- Holds a removable seat frame above the main frame of a mobile robot, one at each corner.
- Datum: the top of the main frame's crossbar, which is 50 mm high with a flat upright face.
- An M8 bolt runs fore and aft through the seat frame's crossbar, 32.5 mm above the datum. That crossbar is a 25 mm square tube, and its top must stay the highest point, because a deck lies level with it. At the two rear corners a 1.6 mm washer lies between crossbar and strap.
- Load on one strap: 1,000 N down, bumps included, and 140 N fore and aft when the brakes close in reverse.
- The seat frame comes off for every battery change.
- Needed: 4 a year. Dry rooms, coated with the frame.

A flat strap, welded to the main crossbar's face and bolted to the seat's, needs no bend. It is cut by laser from 4 mm S235.

Bending decides the thickness. At the crossbar's top edge the fore-and-aft force bends the strap with 140 x 32.5 = 4,550 N mm, which is 68 MPa in a section of 25 x 4 mm. At the rear corners the washer puts the downward load 3.6 mm off the strap's middle, which adds 54 MPa of bending and 10 MPa of compression. Together that is some 130 MPa.

The width of 25 mm equals the seat tube's height and leaves 8 mm of steel on each side of the 9 mm hole. The top ends level with the seat tube. Of the 88 mm of length, 43 mm lie on the main crossbar for the welds. Corners of R8 keep sharp points from the hands that lift the seat frame.

The part in FreeCAD (millimetres):

```python
"""Seat strap.

The origin is the middle of the bolt hole, on the face toward the seat frame. y points up, and the top of the main crossbar lies at y = -32.5.
"""

import FreeCAD as App
import Part
from FreeCAD import Vector

UP = Vector(0, 0, 1)
CLEAR = {3: 3.4, 4: 4.5, 5: 5.5, 6: 6.6, 8: 9}
STRAP = (25, 4, 88)


def drill(shape, points, way, d, depth):
    """Plain holes from each point along way."""
    for point in points:
        shape = shape.cut(Part.makeCylinder(d / 2, depth, Vector(*point), way))
    return shape


strap = Part.makeBox(
    STRAP[0], STRAP[2], STRAP[1],
    Vector(-STRAP[0] / 2, STRAP[0] / 2 - STRAP[2], 0),
)
corners = [e for e in strap.Edges if abs(e.Length - STRAP[1]) < 1e-6]
strap = strap.makeFillet(8, corners)
strap = drill(strap, [(0, 0, 0)], UP, CLEAR[8], STRAP[1])

result = strap
Part.show(result)
```
